This body of a 130 kg tracked robot keeps a 27 kg battery, 380 x 250 x 171 mm, and the electronics ahead of it dry under a hose; 100 a year. In mm from the ground midway between the drive axles (y rearward, z up), drive units with 86 spigots seat at x ±253, z 101; roller plates take M8 at y 102 and 249, z 92 and 132; idler slides M8 at y 367 ±30, z 101 ±25; the deck hinge M8 at x ±62, z 182 and 224, on y -95.5; stop posts M12 at x ±230, z 117, on y -94; a boom M8 at x -256, y 343 and 397, z 183 and 205. The electronics plate lies at z 156 and the lid's gasket at z 252. M6 screws hold the battery's strap at x ±216, y 332, z 70; M8 threads take the boom's gas spring at x -256, y -22 and 2, z 214, its rubber buffer, 25 across, at x -256, y 285, z 227, and the rear safety edge's posts at x ±75 and ±225, z 200. The battery switch needs a 22 hole in the rear wall at x 210, z 140; cable glands and a vent, M12 to M20, are screwed into the front, rear and boom-side walls. Each drive reacts 55 N m, hinge and stop posts together up to 260 N m.

A tub that must stay dry and hold two axles true is best made without seams, so I cast it in A356 in a metal die, floor up. At 100 a year for several years the die pays.

The walls have 1.5 degrees of draft, but the axle units need upright seats. The sides are therefore cast 16 mm thick and milled flat, which leaves 11 to 14 mm, enough for M8 threads. These run right through the wall, as do the drive units' M6 threads and, in the 10 mm rear wall, those for the safety edge's posts, so thread lock must seal all their screws, studs and posts. The boom's seat is milled up to z 240, because its rubber buffer reaches z 239.5; a seat that ended at z 239 would leave the buffer's top 0.5 mm on the unmilled step. The front seats are recessed into a sloping wall, so a slide in the die forms them. The front wall is only 10 mm, and bosses behind it carry the hinge and stop threads.

The floor is 7 mm, with low ribs under the electronics. A bulkhead parts them from the battery and supports their plate at z 156. A lip, 15 mm wide and 9 thick, runs round the top for the lid's screws and gasket; its face is milled.

The part in build123d (millimetres):

```python
"""Chassis. The drive axles lie at y 155 here, so y is 155 more than in the brief; x and z are the same."""

import math
from functools import cache
from typing import NamedTuple
from build123d import *

AXLE_Z = 101
DRIVE_Y = 155
BAR_Z = 117
STUD_X = 230
TUB_X, TUB_FRONT, TUB_REAR, TUB_Z, TUB_TOP, TUB_R, TUB_DRAFT = 260, 56, 634, 49, 252, 20, 1.5
TUB_SIDE, TUB_END, TUB_FLOOR, TUB_LIP, TUB_LIP_T, CAST_R = 16, 10, 7, 15, 9, 1.5
SIDE_X, SIDE_TOP, BOOM_SEAT_X, FRONT_Y, FRONT_SEAT_Y = 253, 168, 256, 61, 59.5  # flat seats
BULKHEAD_Y, SHELF_Z, SHELF_X, SHELF_Y = 350, 156, 150, (76, 341)
TUB_VENT = (594, 183)
LID_REAR_SCREWS, LID_FRONT_SCREWS, LID_SIDE_SCREWS = (0, 68, 136, 220), (50, 140, 230), range(90, 600, 100)
EAR_X = 87
EAR_LOW = 170
EAR_HIGH = 236
HINGE_SCREW_X = 62
HINGE_SCREW_Z = (182, 224)
REAR_RAIL_Z = 200
REAR_POST_X = (75, 225)
ISOLATOR_AT, REAR_GLAND_AT = (210, 140), (-200, 231)  # in the rear wall
BATTERY_Y = 487
STRAP_FOOT_X = 216
STRAP_FOOT_Z = 70
WHEEL_D, POCKETS, SPAN_PITCHES, CORD_DEPTH = 158, 16, 11, 6  # the track's steel cords lie so far under its inner face
CARRIER_SCREW_Y = (257, 404)
CARRIER_SCREW_Z = (92, 132)
SLIDE_SCREW = (30, 25)
CARTRIDGE_D = 86
CARTRIDGE_IN = 16
CARTRIDGE_SCREW_R = 52.5
BOOM_SCREW_Y, BOOM_SCREW_Z, BOOM_BUFFER = (498, 552), (183, 205), (440, 227)
BOOM_GLANDS = ((604, 231), (604, 209), (582, 231))  # for both motors and the angle reader
SPRING_ANCHOR = (-290, 145)
SPRING_LUG_W = 48
SPRING_SCREW_Z = 214
HINGE_CABLES = {"left": (10, 20, 30, 203), "right": (10, 20, -30, 203), "charging": (8, 16, 7, 190), "signals": (6, 12, -7, 217)}  # diameter, gland, x and z
PITCH = {3: 0.5, 4: 0.7, 5: 0.8, 6: 1, 8: 1.25, 10: 1.5, 12: 1.5, 16: 1.5, 20: 1.5}
DOWN = (0, 0, -1)
SIDES = (1, -1)


def sin(angle):
    return math.sin(math.radians(angle))


def cos(angle):
    return math.cos(math.radians(angle))


def tan(angle):
    return math.tan(math.radians(angle))


def polar(radius, angle, at=(0, 0)):
    return (at[0] + radius * cos(angle), at[1] + radius * sin(angle))


def circle_of(radius, count, start=0):
    return [polar(radius, start + 360 * k / count) for k in range(count)]


def both(half):
    """The corners of one half and their mirror images about x = 0."""
    return [*half, *[(-c[0], *c[1:]) for c in reversed(half) if c[0]]]


def oblong(x0, x1, y0, y1, r=0):
    return [(x0, y0, r), (x1, y0, r), (x1, y1, r), (x0, y1, r)]


def neighbours(corners):
    points = [Vector(c[0], c[1]) for c in corners]
    return [(p, (points[k - 1] - p).normalized(), (points[(k + 1) % len(points)] - p).normalized(), c[2] if len(c) > 2 else 0)
            for k, (p, c) in enumerate(zip(points, corners))]


def outline(corners):
    """A face through corners (x, y) or (x, y, radius)."""
    bends = []
    for p, back, on, r in neighbours(corners):
        half = back.get_angle(on) / 2
        bends.append((p + back * r / tan(half), p + (back + on).normalized() * (r / sin(half) - r), p + on * r / tan(half)) if r else (p, p, p))
    edges = []
    for (a, m, b), following in zip(bends, bends[1:] + bends[:1]):
        edges += [Edge.make_three_point_arc(a, m, b)] if (a - b).length > 1e-6 else []
        edges += [Edge.make_line(b, following[0])] if (b - following[0]).length > 1e-6 else []
    face = Face(Wire(edges))
    return face if face.normal_at().Z > 0 else -face


def grown(corners, by):
    """A convex outline's corners, offset outward."""
    return [(*tuple(p - (back + on).normalized() * by / sin(back.get_angle(on) / 2))[:2], max(r + by, 1) if r else 0) for p, back, on, r in neighbours(corners)]


def disc(at, d):
    return Face(Wire.make_circle(d / 2, Plane((at[0], at[1], 0))))


def slab(face, z0, z1, mode=Mode.ADD, on=Plane.XY):
    """Extrudes a face or a list of corners between two heights over a plane."""
    face = outline(face) if isinstance(face, list) else face
    extrude((on.offset(z0).location * face).faces(), z1 - z0, dir=on.z_dir, mode=mode)


def frustum(corners, z0, z1, draft):
    """A solid on the outline at z0 that narrows by the draft toward z1."""
    ends = [Pos(0, 0, z) * outline(grown(corners, by)).outer_wire() for z, by in ((z0, 0), (z1, -abs(z1 - z0) * tan(draft)))]
    return Solid.make_loft(ends, ruled=True)


class Bore(NamedTuple):
    at: tuple
    along: tuple
    d: float
    depth: float
    kind: str = "drill"  # drill, ream, tap or sink


def drill(bores):
    """Holes with the drill's point; a tapped hole's core runs three pitches past its thread, and a sunk one takes an ISO 10642 head."""
    tools = []
    for at, along, d, depth, kind in bores:
        r, end, wall = d / 2, depth, [(d / 2, -1), (d / 2, depth)]
        if kind == "tap":
            r, end = (d - PITCH[d]) / 2, depth + 3 * PITCH[d]
            wall += [(r, depth), (r, end)]
        if kind == "sink":
            wall[:1] = [(d + 0.1, -1), (d + 0.1, 0), (r, r + 0.1)]
        section = Plane.XZ.location * outline([(0, -1), *wall, (0, end + 0.6 * r)])
        tools.append(Plane(at, z_dir=along).location * Solid.revolve(section, 360, Axis.Z))
    add(tools, mode=Mode.SUBTRACT)


def creases(shape, inside=True):
    """A solid's sharp inside corners, or its outside ones."""
    meeting, found = {}, []
    for face in shape.faces():
        for edge in face.edges():
            meeting.setdefault(edge, []).append(face)
    for edge, faces in meeting.items():
        a, b = (face.normal_at(edge @ 0.5) for face in (faces[0], faces[-1]))
        if a.get_angle(b) > 10 and shape.is_inside(edge @ 0.5 + (a - b).normalized() * 0.05) == inside:
            found.append(edge)
    return found


TRACK_PITCH = math.pi * (WHEEL_D + 2 * CORD_DEPTH) / POCKETS  # at the cords, where the track keeps its length
SPAN = SPAN_PITCHES * TRACK_PITCH
IDLER_Y = round(DRIVE_Y + SPAN, 1)
FLOOR_Z = TUB_Z + TUB_FLOOR
TUB_OUTLINE = oblong(-TUB_X, TUB_X, TUB_FRONT, TUB_REAR, TUB_R)
CARTRIDGE_SCREWS = circle_of(CARTRIDGE_SCREW_R, 4, 45)
CARRIER_SCREWS = [(y, z) for y in CARRIER_SCREW_Y for z in CARRIER_SCREW_Z]
SLIDE_SCREWS = [(s * SLIDE_SCREW[0], k * SLIDE_SCREW[1]) for s in SIDES for k in SIDES]
BOOM_SCREWS = [(y, z) for y in BOOM_SCREW_Y for z in BOOM_SCREW_Z]
SPRING_SCREWS = [(SPRING_ANCHOR[1] + s * SPRING_LUG_W / 4, SPRING_SCREW_Z) for s in SIDES]
HINGE_SCREWS = [(s * HINGE_SCREW_X, z) for s in SIDES for z in HINGE_SCREW_Z]
SHELF_SCREWS = [(s * SHELF_X, y) for s in SIDES for y in SHELF_Y]
STRAP_SCREWS = [(s * STRAP_FOOT_X, BATTERY_Y) for s in SIDES]
FLAP_SCREW = (LID_REAR_SCREWS[-1], TUB_REAR + TUB_LIP / 2)
LID_SCREWS = (both([(x, FLAP_SCREW[1]) for x in LID_REAR_SCREWS]) + both([(x, TUB_FRONT - TUB_LIP / 2) for x in LID_FRONT_SCREWS])
              + both([(TUB_X + TUB_LIP / 2, y) for y in LID_SIDE_SCREWS]))
POST_THREAD, POST_THREAD_L, POST_SEAT_D = 12, 15, 30
HINGE_SEAT = oblong(-EAR_X - 12, EAR_X + 12, EAR_LOW - 4, EAR_HIGH + 4, 10)
BOOM_SEAT_TOP = BOOM_BUFFER[1] + 13  # 0.5 above the rubber buffer, which is 25 across
REAR_POSTS = both([(x, REAR_RAIL_Z) for x in REAR_POST_X])
OUT_OF_REAR, INTO_REAR = ((0, s * cos(TUB_DRAFT), -s * sin(TUB_DRAFT)) for s in SIDES)


def on_rear_wall(x, z):
    return (x, TUB_REAR - (TUB_TOP - z) * tan(TUB_DRAFT), z)


def tub_side_bores(side):
    places = ([((DRIVE_Y + u, AXLE_Z + v), 6) for u, v in CARTRIDGE_SCREWS] + [(p, 8) for p in CARRIER_SCREWS] + [((IDLER_Y + u, AXLE_Z + v), 8) for u, v in SLIDE_SCREWS])
    bores = [Bore((side * SIDE_X, *p), (-side, 0, 0), d, 17, "tap") for p, d in places]
    if side < 0:
        bores += [Bore((-BOOM_SEAT_X, *p), (1, 0, 0), 8, 17, "tap") for p in (*BOOM_SCREWS, *SPRING_SCREWS, BOOM_BUFFER)]
        bores += [Bore((-BOOM_SEAT_X, *p), (1, 0, 0), 12, 17, "tap") for p in (*BOOM_GLANDS, TUB_VENT)]
    return bores


TUB_FRONT_BORES = ([Bore((x, FRONT_SEAT_Y, z), (0, 1, 0), 8, 14, "tap") for x, z in HINGE_SCREWS]
                   + [Bore((x, FRONT_SEAT_Y, z), (0, 1, 0), gland, 12, "tap") for _, gland, x, z in HINGE_CABLES.values()]
                   + [Bore((s * STUD_X, FRONT_Y, BAR_Z), (0, 1, 0), POST_THREAD, POST_THREAD_L + 3, "tap") for s in SIDES])
TUB_REAR_BORES = ([Bore(on_rear_wall(*p), INTO_REAR, 8, TUB_END + 3, "tap") for p in REAR_POSTS]
                  + [Bore(on_rear_wall(*REAR_GLAND_AT), INTO_REAR, 12, TUB_END + 3, "tap"), Bore(on_rear_wall(*ISOLATOR_AT), INTO_REAR, 22.3, TUB_END + 1)])
TUB_TOP_BORES = [Bore((*p, TUB_TOP), DOWN, 5, TUB_LIP_T + 4, "tap") for p in LID_SCREWS]
TUB_INNER_BORES = [Bore((*p, SHELF_Z), DOWN, 6, 12, "tap") for p in SHELF_SCREWS] + [Bore((*p, STRAP_FOOT_Z), DOWN, 6, 14, "tap") for p in STRAP_SCREWS]


@cache
def tub_room(stock=0):
    """The inside of the chassis, less its bulkhead, ribs and bosses."""
    inside = grown(oblong(TUB_SIDE - TUB_X, TUB_X - TUB_SIDE, TUB_FRONT + TUB_END, TUB_REAR - TUB_END, 14), stock * tan(TUB_DRAFT))
    with BuildPart() as room:
        add(frustum(inside, TUB_TOP + stock, FLOOR_Z, TUB_DRAFT))
        fillet(room.faces().sort_by(Axis.Z)[0].edges(), CAST_R)
        walls = [(oblong(-TUB_X, TUB_X, BULKHEAD_Y - 3, BULKHEAD_Y + 3), SHELF_Z)]
        walls += [(oblong(x - 2.5, x + 2.5, TUB_FRONT, BULKHEAD_Y), FLOOR_Z + 10) for x in (-SHELF_X, 0, SHELF_X)]
        walls += [(oblong(x - 8, x + 8, min(y - 8, TUB_FRONT + 4 if y < DRIVE_Y else y), y + 8, 7), SHELF_Z) for x, y in SHELF_SCREWS]
        walls += [(oblong(s * HINGE_SCREW_X - 9, s * HINGE_SCREW_X + 9, TUB_FRONT, FRONT_SEAT_Y + 22, 8), EAR_HIGH) for s in SIDES]
        walls += [(oblong(*sorted((s * (STUD_X - 12), s * TUB_X)), TUB_FRONT, FRONT_Y + 28, 8), BAR_Z + 14) for s in SIDES]
        walls += [(oblong(x - 12, x + 12, y - 12, y + 12, 11), STRAP_FOOT_Z) for x, y in STRAP_SCREWS]
        add([frustum(corners, top, FLOOR_Z - 1, -TUB_DRAFT) for corners, top in walls], mode=Mode.SUBTRACT)
        fillet([edge for edge in creases(room.solid(), inside=False) if edge.center().Z < TUB_TOP - 1], CAST_R)
    return room.part


def tub_casting(stock=0):
    """The tub as it leaves the die, whose slide forms the flat seats on the front; stock is the height left on the lip for milling, 0 for the finished part."""
    neck, lip = TUB_TOP - TUB_LIP_T - 2, TUB_TOP - TUB_LIP_T
    sections = [*[(z, (z - TUB_TOP) * tan(TUB_DRAFT)) for z in (TUB_Z, neck)], *[(z, TUB_LIP + (z - TUB_TOP) * tan(3)) for z in (lip, TUB_TOP + stock)]]
    with BuildPart() as tub:
        add(Solid.make_loft([Pos(0, 0, z) * outline(grown(TUB_OUTLINE, by)).outer_wire() for z, by in sections], ruled=True))
        fillet(creases(tub.solid()), CAST_R)
        add(tub_room(stock), mode=Mode.SUBTRACT)
        slab(HINGE_SEAT, -FRONT_SEAT_Y, -TUB_FRONT, Mode.SUBTRACT, Plane.XZ)
        for s in SIDES:
            slab(disc((s * STUD_X, BAR_Z), POST_SEAT_D), -FRONT_Y, -TUB_FRONT, Mode.SUBTRACT, Plane.XZ)
    return tub.part


AXLE_BORES = [Bore((s * SIDE_X, DRIVE_Y, AXLE_Z), (-s, 0, 0), CARTRIDGE_D, CARTRIDGE_IN) for s in SIDES]
TUB_BORES = tub_side_bores(1) + tub_side_bores(-1) + TUB_FRONT_BORES + TUB_REAR_BORES + TUB_TOP_BORES + TUB_INNER_BORES

with BuildPart() as tub:
    add(tub_casting())
    for s in SIDES:  # the milled seats
        slab(oblong(0, 2 * TUB_REAR, 0, SIDE_TOP), *sorted((s * SIDE_X, s * TUB_X)), Mode.SUBTRACT, Plane.YZ)
    slab(oblong(0, 2 * TUB_REAR, 0, BOOM_SEAT_TOP), -TUB_X, -BOOM_SEAT_X, Mode.SUBTRACT, Plane.YZ)
    drill(AXLE_BORES + TUB_BORES)

result = tub.part
```
